A stacker's tiller stands in a recess in its nose. This part is the recess's side wall, used right and left: 240 a year.

Measure x from the fork heel (nose negative) and z from the floor. The wall's inner face is 109 mm from the truck's middle. It stands on the deck at z = 398, where a foot 8 mm thick, welded to its inner face from x = −718 to −650, is held down by two M8 screws. Between the two walls sits a shelf, z = 690 to 702, that carries the tiller. A person leaning on the lowered tiller puts 800 N down at x = −1,210. The recess's back is at x = −600 to −597.

In front, the red cover's outer face leans from x = −724 at z = 399 to −653 at 1,073, in 1.5 mm sheet. Above it the hood's nose is at −651, and its roof's underside climbs from 1,115 there to 1,125 at −597. Behind the foot turns a slewing bearing of 295 diameter about x = −510, up to z = 416. Above it, at z = 500 to 570, the tiller's cables pass behind the left wall, as far forward as x = −620. A 22 mm switch sits at x = −631, z = 930, within the porter's reach.

Leaning on the tiller bends this wall in its own plane, where even thin plate is stiff. I cut it flat from 6 mm S235 by laser, with no bends, so the same piece serves both sides.

The front edge follows the cover's lean, 0.5 mm behind the sheet, and the top follows the hood. The rear edge meets the recess's back at −597, but it can't run straight down: 109 mm off the middle the slewing bearing reaches x = −609, and the cables above it −620. Below z = 600 the edge therefore steps forward to −630, and a slope up to 670 leads back to full width.

That makes a neck 71 mm wide at z = 600. There 800 N × 545 mm is shared by two walls, 218 N m each, and gives 43 MPa.

A 22.3 mm hole takes the switch. The walls are welded to shelf, back and feet, then powder-coated.

CAD program (FreeCAD, mm):

```python
"""Well side. x and z are measured as on the truck; y = 0 is the middle of the wall's thickness, 112 from the truck's middle."""

import math
import FreeCAD as App
import Part
from FreeCAD import Vector

Y = Vector(0, 1, 0)


def tan(degrees):
    return math.tan(math.radians(degrees))


SKIN = 1.5  # red covers
PLATE_Z1 = 398
COVER_Z0 = 399
COVER_Z1 = 1073
COVER_NOSE = -724
COVER_LEAN = 6
HOOD_NOSE = -651
RIDGE_X = -377
RIDGE_Z = 1168
HOOD_FRONT = 11
HOOD_REAR = 21.5
WELL_T = 6
WELL_BACK = -597
WELL_Z0 = 690
WELL_SWITCH_X, WELL_SWITCH_Z, SWITCH_HOLE = -631, 930, 22.3


def cover_nose(z):
    return COVER_NOSE + (z - COVER_Z0) * tan(COVER_LEAN)


def hood_z(x):
    """Underside of the hood's roof."""
    return RIDGE_Z - (RIDGE_X - x) * tan(HOOD_FRONT) if x < RIDGE_X else RIDGE_Z - (x - RIDGE_X) * tan(HOOD_REAR)


behind = SKIN + 0.5
top = hood_z(HOOD_NOSE) - 2
points = [(cover_nose(PLATE_Z1) + behind, PLATE_Z1), (-630, PLATE_Z1), (-630, 600), (WELL_BACK, WELL_Z0 - 20), (WELL_BACK, hood_z(WELL_BACK) - 1),
          (HOOD_NOSE + behind, top), (HOOD_NOSE + behind, COVER_Z1), (cover_nose(COVER_Z1) + behind, COVER_Z1)]
outline = Part.makePolygon([Vector(x, -WELL_T / 2, z) for x, z in [*points, points[0]]])
part = Part.Face(outline).extrude(Y * WELL_T)
part = part.cut(Part.makeCylinder(SWITCH_HOLE / 2, WELL_T, Vector(WELL_SWITCH_X, -WELL_T / 2, WELL_SWITCH_Z), Y))

result = part
Part.show(result)
```
